A robot track's bed is built from 5 m welded sections, joined end to end on site. This plate closes a section's end and joins it to the next.

Heights are from the floor, widths from the bed's middle.
- Closes two box beams, 150 wide, centred at ±415, from 60 to 260 high.
- Closes a smaller box, 80 wide, centred 20 to one side, from 215 to 275.
- The deck between the beams has its top at 215.
- At the bed's ends it takes an end plate with six M16 bolts at ±530, at heights 95, 160 and 225.
- Feet 250 either side carry the weight; the joint passes up to 44 kN across the track.
- Bolts must be reached with the section standing on its feet.
- Seats lie on all three boxes, over this plate; keep within ±600.
- The same plate should serve both ends of a section. 320 a year.

The joint must be reachable from outside and above, because the deck shuts off the inside. So the plate grows ears beyond the beams, out to 555, and two tabs above the deck, 170 wide and up to 260. Each ear and each tab takes three M16 in 17.5 holes. Twelve bolts at 80 kN each hold 12 × 80 × 0.15 = 144 kN by friction, over three times the sideways load.

The small box sits off centre. I make its part of the plate 120 wide about the middle, so the plate still covers the box when turned round for the other end.

It is plasma-cut from 25 mm S355, which welds well to the beams. Welding pulls it out of true, so it is faced to 20 on the finished section, then drilled in a jig so that any two sections match. Corners have a 6 radius, and there are two 14 mm holes below the deck.

The part in build123d (millimetres):

```python
"""Section flange. Closes a section; ears outside and tabs above the deck bolt it to the next. Drawn lying down: x runs from the bed's middle, y is the height from the floor, z = 0 lies against the boxes and z = 20 is the faced side."""

from build123d import *

BED_Z = 60
SIDES = (1, -1)
PLATE_T = 20
BEAM_W = 150
BEAM_H = 200
BEAM_X = 415
BEAM_TOP = BED_Z + BEAM_H
BEAM_IN = BEAM_X - BEAM_W / 2
DECK_TOP = 215
EAR_OUT, EAR_BOLT_X, EAR_BOLT_ZS = 555, 530, (95, 160, 225)
TAB_X, TAB_W, TAB_BOLT_Z, TAB_BOLT_PITCH = 200, 170, 238, 55
EAR_BOLTS = [(s * EAR_BOLT_X, z) for s in SIDES for z in EAR_BOLT_ZS]
TAB_BOLTS = [(s * TAB_X + k * TAB_BOLT_PITCH, TAB_BOLT_Z) for s in SIDES for k in (-1, 0, 1)]
CORNER_R = 6
BREATHER_D, BREATHERS = 14, [(s * 180, 148) for s in SIDES]
CLEAR = {5: 5.5, 6: 6.6, 8: 9, 10: 11, 12: 13.5, 16: 17.5, 20: 22}  # ISO 273 clearance holes
RACK_BEAM_W = 80
RACK_BEAM_H = 60
RACK_BEAM_X = -20
RACK_BEAM_TOP = DECK_TOP + RACK_BEAM_H


def discs(places, d):
    with BuildSketch() as shape:
        with Locations(*places):
            Circle(d / 2)
    return shape.sketch


with BuildPart() as flange:
    with BuildSketch() as face:
        with Locations((0, (BED_Z + DECK_TOP) / 2)):
            Rectangle(2 * EAR_OUT, DECK_TOP - BED_Z)
        for x, width, top in [(s * (BEAM_IN + EAR_OUT) / 2, EAR_OUT - BEAM_IN, BEAM_TOP) for s in SIDES] + [(s * TAB_X, TAB_W, BEAM_TOP) for s in SIDES] + [(0, RACK_BEAM_W - 2 * RACK_BEAM_X, RACK_BEAM_TOP)]:
            with Locations((x, (DECK_TOP + top) / 2)):
                Rectangle(width, top - DECK_TOP)
        fillet(face.vertices(), CORNER_R)
        add(discs(EAR_BOLTS + TAB_BOLTS, CLEAR[16]), mode=Mode.SUBTRACT)
        add(discs(BREATHERS, BREATHER_D), mode=Mode.SUBTRACT)
    extrude(amount=PLATE_T)

result = flange.part
```
